The deck ties a delivery robot's chassis together and carries all above it. Coordinates are from the robot's axis, y forward, in mm.

Its underside, 205 above the floor, rests on M6-tapped posts (±150, ±115) and rods (±140, ±45). Round each rod a suspension spring, 31 across, presses up on the underside with about 40 N at rest, and a rubber sleeve inside it takes the bumps. On top stand M5-tapped uprights (±135, -82) and (±70, 88). Also on top:
- shell seat: M4, radius 228.5, on the diagonals; its outer rib reaches radius 234.3
- motor driver: M4 (±69, -27 and 37)
- scanner stand: M4 (±49, 167 and 199)
- two boards: M3 (±127 and ±193; -50, 10, 70)

Below hang sensor brackets: M4 (-102, 201), (-96, 187), (67, 216), (61, 201). Looms pass at (±97, 88), (±70, 116) and (165, -84) through grommets for 28 holes.

Stay within radius 236. It carries 30 kg, plus a 50 N push 640 above it. Keep it light: weight up here helps the robot tip. 2,000 a year.

Nearly everything here is a hole in one plane, so the deck is a flat disc, laser cut, with its M3 and M4 threads drilled and tapped in a jig.

Aluminium 5052-H32, 6 mm thick, weighs about 2.8 kg before holes. Steel of 3 mm would weigh 4.1 kg and give an M4 screw only 3 mm of thread. The 6 mm also suits the grommets.

The forward uprights stand 84 mm from the nearest post. Each takes about 74 N of weight and 94 N from the push. 168 N x 84 mm on an 80 mm strip gives 30 MPa, low for this alloy.

The radius is 235 mm, just inside the limit, so the shell seat's outer rib stands fully on the plate. Posts and rods get 6.6 mm clearance holes and the uprights 5.5 mm, because their threads are in the neighbours. Two of the boards' M3 threads, at (±127, -50), open under a spring's end coil. The coil bridges so small a hole, but the studs screwed in there must not reach below the plate: 6 mm long at most. The plate is anodised with the threads masked.

The part in build123d (millimetres):

```python
"""Deck. Its underside is z = 0 here, 205 above the floor; x and y are from the robot's axis."""

import math
from build123d import *

WALL = 3
RING_Z = 214
CORNERS = (45, 135, 225, 315)
RING_SCREW_R = 228.5
SCAN_Z, SCANNER_Y = 315, 183
DROP_ANGLES = (-22, 22)
DROP_R = 217
CLEAR = {3: 3.4, 4: 4.5, 5: 5.5, 6: 6.6}  # ISO 273 medium
DECK_TOP, PLATE_T, DECK_R = RING_Z - WALL, 6, 235
POSTS = [(x, y) for x in (150, -150) for y in (115, -115)]
CARRIER_X = 140
ROD_Y = 45
RODS = [(x, y) for x in (CARRIER_X, -CARRIER_X) for y in (ROD_Y, -ROD_Y)]
DROP_BRACKET_HOLES = [(-19, 8), (-19, -8)]
SCANNER_Z = SCAN_Z - 47
SCANNER_STAND = (68, SCANNER_Z - DECK_TOP - 2, 112, 52, 2, 98, 32)
GROMMET_HOLE = 28
DECK_GROMMETS = [(x * s, y) for x, y in ((97, 88), (70, 116)) for s in (1, -1)] + [(165, -84)]
DRIVER_Y = 5
DRIVER_SCREWS = [(x, y) for x in (69, -69) for y in (32, -32)]
BOARD_X = 160
BOARD_Y = 10
BOARD_SCREWS = [(x, y) for x in (33, -33) for y in (60, 0, -60)]
STANDOFFS = [(s * BOARD_X + x, BOARD_Y + y) for s in (-1, 1) for x, y in BOARD_SCREWS]
PROFILE = 20
DRIVE_Y = -92
DRIVE_W = 290
LOWER_UPRIGHTS = [(x * s, y) for x, y in (((DRIVE_W - PROFILE) / 2, DRIVE_Y + PROFILE / 2), (70, 88)) for s in (1, -1)]
SIDES = (1, -1)


def polar(r, angle):
    return r * math.cos(math.radians(angle)), r * math.sin(math.radians(angle))


DROP_BRACKET_SCREWS = [tuple(Vector(x, DROP_R + y).rotate(Axis.Z, a))[:2] for a in DROP_ANGLES for x, y in DROP_BRACKET_HOLES]
STAND_SCREWS = [(x * SCANNER_STAND[5] / 2, SCANNER_Y + y * SCANNER_STAND[6] / 2) for x in SIDES for y in SIDES]
RING_SCREWS = [polar(RING_SCREW_R, a) for a in CORNERS]
DECK_TAPS = [(*p, 4) for p in RING_SCREWS + STAND_SCREWS + DROP_BRACKET_SCREWS + [(x, DRIVER_Y + y) for x, y in DRIVER_SCREWS]] + [(*p, 3) for p in STANDOFFS]


def deck_outline():
    with BuildSketch() as outline:
        Circle(DECK_R)
        for places, d in ((POSTS + RODS, CLEAR[6]), (LOWER_UPRIGHTS, CLEAR[5]), (DECK_GROMMETS, GROMMET_HOLE)):
            with Locations(*places):
                Circle(d / 2, mode=Mode.SUBTRACT)
    return outline.sketch


outline = deck_outline()
t = PLATE_T
taps = DECK_TAPS

with BuildPart() as part:
    extrude(outline, amount=t, dir=(0, 0, 1))
    for size in {d for _, _, d in taps}:
        with Locations(*[(x, y, t) for x, y, d in taps if d == size]):
            Hole(size / 2)

result = part.part
```
